Two upright side plates of a monorail trolley stand 214 mm apart and carry 2.25 kN each; this part ties them together at their rear edges and, on every second trolley, holds an electrical box of about 4 kg. Seen from outside, with distances to the right of the middle and depths below the horizontal plate that closes the top, the box has 6.6 mm holes at ±65 mm, depths 31 and 111, and 4.5 mm holes for its inner fittings at ±42, depth 71, at 12 and 30, depth 10, and at −33, depth 114. The side plates' rear edges run straight down to a depth of 200 mm, the trolley works indoors in dust, and 120 parts are needed a year.

The part is a flat tie with threads for the box, so I laser-cut it from 6 mm S355, the steel of the frame it is welded into. It fills the 214 mm between the side plates and runs 141 mm down from the top plate, which covers the lowest fixing with 27 mm to spare.

The box can only be reached from its open front, so its screws need threads behind them. Four M6 holes hold the box, and five M4 holes hold its terminal strip, fuse holder and earth through the box's back. In 6 mm of steel the M6 threads have one full diameter. All are drilled and tapped in a jig before welding.

Both trolleys get the same plate. The unused threads on one cost less than a second part number.

The model, in CadQuery:

```python
"""Back plate. Seen from outside, y runs to the left and z up; the top plate's underside is at z = -24, and x runs inward from the outer face at -176."""

import cadquery as cq

TROLLEY_IN = 107
TROLLEY_BACK = -176
TABLE_Z = (-24, -9)
BACK_T, BACK_Z = 6, (-165, TABLE_Z[0])
BOX_Z = -60
BOX_SCREWS = [(u, v) for u in (-65, 65) for v in (-75, 5)]
BOX_STRIP_AT = (0, -35)
BOX_EARTH = (-33, -78)
STRIP_SCREW = 42
FUSE_AT = (21, 48)
FUSE_SCREWS = [(-9, -22), (9, -22)]


def both(half):
    return (-half, half)


BOX_STRIP_SCREWS = [(u, BOX_STRIP_AT[1]) for u in both(STRIP_SCREW)]
BOX_FUSE_SCREWS = [(FUSE_AT[0] + u, FUSE_AT[1] + v) for u, v in FUSE_SCREWS]

plate = cq.Workplane("XY", origin=(TROLLEY_BACK, 0, BACK_Z[0])).box(
    BACK_T, 2 * TROLLEY_IN, BACK_Z[1] - BACK_Z[0], centered=(False, True, False)
)

for d, places in ((6, BOX_SCREWS), (4, [*BOX_STRIP_SCREWS, *BOX_FUSE_SCREWS, BOX_EARTH])):
    holes = (
        cq.Workplane("YZ", origin=(TROLLEY_BACK, 0, BOX_Z))
        .pushPoints([(-u, v) for u, v in places])
        .circle(d / 2)
        .extrude(BACK_T)
    )
    plate = plate.cut(holes)

result = plate
```
